- Stiffens the side wall of a robot's welded steel hull just ahead of the front wheel's axle. Heights are from the ground.
- Wall: vertical, 2.66 mm thick. The rib stands on its outer face.
- Axle plate on that wall: 94 mm square, 7.94 thick, centred on the axle at 165. The rib runs along its front edge, 47 ahead of the axle.
- Below: a foot plate with its top at 98, reaching 24 out from the wall.
- Above: the underside of a sloping nose, at 356.2 where the rib begins and falling 10 degrees forward.
- Load: the wheel tilts the wall with 309 N m, shared with a second rib behind the axle.
- The tyre begins 106 out from the wall.
- Mud and hosing; coated with the hull.
- 4,800 a year.

The rib has to carry its half of the wheel's moment, 155 N m, as a couple between floor and nose. I cut it flat from 3.04 mm S235, which welds to the hull. A laser suits 4,800 a year of a shape with no bends.

It is 257.6 mm long, so its square top just meets the nose at the front face. The slope leaves only 0.5 mm at the rear face, which the weld fills.

Depth is 28 mm beside the axle plate, where the moment enters, and tapers to 20 at both ends. Just above the plate the bending is 155/0.258 = 600 N, times 144 mm = 86 N m. With an 80 mm strip of wall as its flange the section gives about 800 mm³, so the stress is near 110 MPa. The 20 mm foot end stays on the 24 mm foot plate.

The model, in build123d:

```python
"""Front rib, drawn flat: x runs up the wall from the foot plate's top, 98 above the ground, y out from the wall, z through the thickness.

The planes that find its top are in the hull's frame: x forward from the middle axle, z up from the ground.
"""

import math
from build123d import *

SKIN = 1.52
PLATE = 3.04
SIDES = (-1, 1)
WHEELBASE, AXLE_Z = 405, 165
REAR_X = -590
FRONT_X = 606
DECK_Z = 384
NOSE_X, NOSE_ANGLE = 303, 10
BELLY_Z = 95
DOUBLER = 94
WALL_RIB_H = 28
WALL_RIB_END = 20
WALL_RIB_X, WALL_RIB_Z = (DOUBLER + PLATE) / 2, BELLY_Z + PLATE
PANEL_Z = 317
RECESS_Z = 283


def outline(points, plane=Plane.XY):
    """A closed outline; a third number rounds that corner."""
    with BuildSketch(plane) as sketch:
        Polygon(*[p[:2] for p in points], align=None)
        for p in points:
            if len(p) > 2 and p[2]:
                fillet(sketch.vertices().sort_by_distance((*p[:2], 0))[0], p[2])
    return sketch.sketch


SLOPE = math.radians(NOSE_ANGLE)
DECK_FACE = Plane((0, 0, DECK_Z), x_dir=(1, 0, 0), z_dir=(0, 0, 1))
NOSE_FACE = Plane((NOSE_X, 0, DECK_Z), x_dir=(math.cos(SLOPE), 0, -math.sin(SLOPE)), z_dir=(math.sin(SLOPE), 0, math.cos(SLOPE)))
REAR_FACE = Plane((REAR_X, 0, PANEL_Z), x_dir=(0, -1, 0), z_dir=(-1, 0, 0))
FRONT_FACE = Plane((FRONT_X, 0, RECESS_Z), x_dir=(0, 1, 0), z_dir=(1, 0, 0))
DECK, NOSE, REAR, FRONT = (face.offset(-SKIN) for face in (DECK_FACE, NOSE_FACE, REAR_FACE, FRONT_FACE))


def meet(a, b, c):
    """The point that three planes share."""
    normals = [p.z_dir for p in (a, b, c)]
    parts = [normals[k - 2].cross(normals[k - 1]) * p.origin.dot(p.z_dir) for k, p in enumerate((a, b, c))]
    return sum(parts, Vector()) / normals[0].dot(normals[1].cross(normals[2]))


def under_nose(x):
    """Where a rib at x meets the sloping nose."""
    return meet(NOSE, Plane.YZ.offset(x + PLATE / 2), Plane.XZ).Z


top_z = under_nose(WHEELBASE + WALL_RIB_X)

low, high, length = *(AXLE_Z + way * DOUBLER / 2 - WALL_RIB_Z for way in SIDES), top_z - WALL_RIB_Z
with BuildPart() as rib:
    extrude(outline([(0, 0, 1.5), (length, 0, 1.5), (length, WALL_RIB_END, 1.5), (high, WALL_RIB_H, 20), (low, WALL_RIB_H, 20), (0, WALL_RIB_END, 1.5)]), PLATE, (0, 0, 1))

result = rib.part
```
